The robot's upright arm is a hollow casting with a service opening in front. Your part closes it and carries an air regulator whose three knobs the operator turns from outside.

Datum: centre of the opening, y up. The opening is 116 x 388 mm with 20 mm corners, in a milled face about 190 x 440 mm. That face has M6 threads at (±79, ±195) and (±79, ±65). The regulator block, 38 x 144 mm, hangs behind your part. Its three M25 necks are at x = -29, y = -171, -118 and -65, and two M5 threads sit midway between them. The necks stand 13 mm proud of the block; a seal squeezed to 1.7 mm and a 7 mm panel nut share that length with your part. Inside is purge air at 3 mbar, outside is solvent mist. The arm swings, so keep weight down. Quantity: 300 a year.

The necks decide the thickness: 13 - 1.7 - 7 leaves 4.3 mm, so 4 mm plate lets the panel nut engage fully. Pressure is no issue, as 300 Pa on the opening is 14 N.

I choose 6061-T6, a third of steel's weight, laser-cut and painted. Painted all over and lying on a gasket, the plate could charge up and spark in the solvent mist. So the two top screw holes are masked for painting, which leaves a bare ring, 12 mm across, on the front round each. There the screw heads, 10.5 mm across, earth the plate to the arm. These two screws go in without thread lock, which could insulate their threads. As there are two, the plate stays earthed if one works loose. A comment in the program tells the painter and the fitter. Everything is a plain through-cut, so it needs no tool.

At 184 x 432 mm with 14 mm corners, the plate overlaps the opening by 34 mm at the sides and 22 mm at the ends, which along the sides gives a gasket room outside and inside the screw line. At the ends that line runs only 1 mm from the opening, and the gasket lies outside it. The eight 6.6 mm holes stand 130 mm apart along each side and 158 mm apart across the ends. The plate bows a little between screws, so the gasket is pressed unevenly, and least at the middle of each end; what may seep there is purge air going out, not mist coming in. Three 26 mm holes pass the M25 necks, and two 5.5 mm holes between them take the screws that hold the regulator while its nuts are run on.

The part in build123d (millimetres):

```python
"""Front plate."""

from build123d import *

CLEAR = {3: 3.4, 4: 4.5, 5: 5.5, 6: 6.6, 8: 9, 10: 11, 12: 13.5, 16: 17.5, 20: 24}
FRONT_PLATE = (184, 432, 4)
FRONT_PLATE_Z = 530
KNOB_Y, KNOB_Z, KNOB_PITCH = -29, 412, 53
HERE = Location()


def spots(frame, points, z=0):
    return [frame * Pos(x, y, z) for x, y in points]


def corners(*sizes):
    return [(i * w / 2, k * h / 2) for w, h in sizes for i in (-1, 1) for k in (-1, 1)]


# Earthing: no paint within 12 mm across on the front (z = 4) round the holes at (-79, 195) and (79, 195), and no thread lock on their screws
FRONT_HOLES = spots(HERE, corners((158, 390), (158, 130)))
KNOBS = spots(HERE, [(KNOB_Y, KNOB_Z - FRONT_PLATE_Z + k * KNOB_PITCH) for k in (-1, 0, 1)])
REGULATOR_HOLES = spots(KNOBS[1], [(0, -KNOB_PITCH / 2), (0, KNOB_PITCH / 2)])


def oblong(width, height, radius, at=(0, 0)):
    with BuildSketch() as sketch:
        with Locations(at):
            RectangleRounded(width, height, radius)
    return sketch.sketch


def flat(sketch, thickness, holes=(), d=0, window=None):
    """A piece that is cut from sheet."""
    with BuildPart() as plate:
        extrude(sketch, thickness)
        if window:
            extrude(window, thickness, mode=Mode.SUBTRACT)
        with Locations(*[(hole.position.X, hole.position.Y, thickness) for hole in holes]):
            Hole(d / 2)
    return plate.part


KNOB_HOLE = 26

with BuildPart() as plate:
    add(flat(oblong(FRONT_PLATE[0], FRONT_PLATE[1], 14), FRONT_PLATE[2], FRONT_HOLES, CLEAR[6]))
    with Locations(*KNOBS):
        Hole(KNOB_HOLE / 2)
    with Locations(*REGULATOR_HOLES):
        Hole(CLEAR[5] / 2)

result = plate.part
```
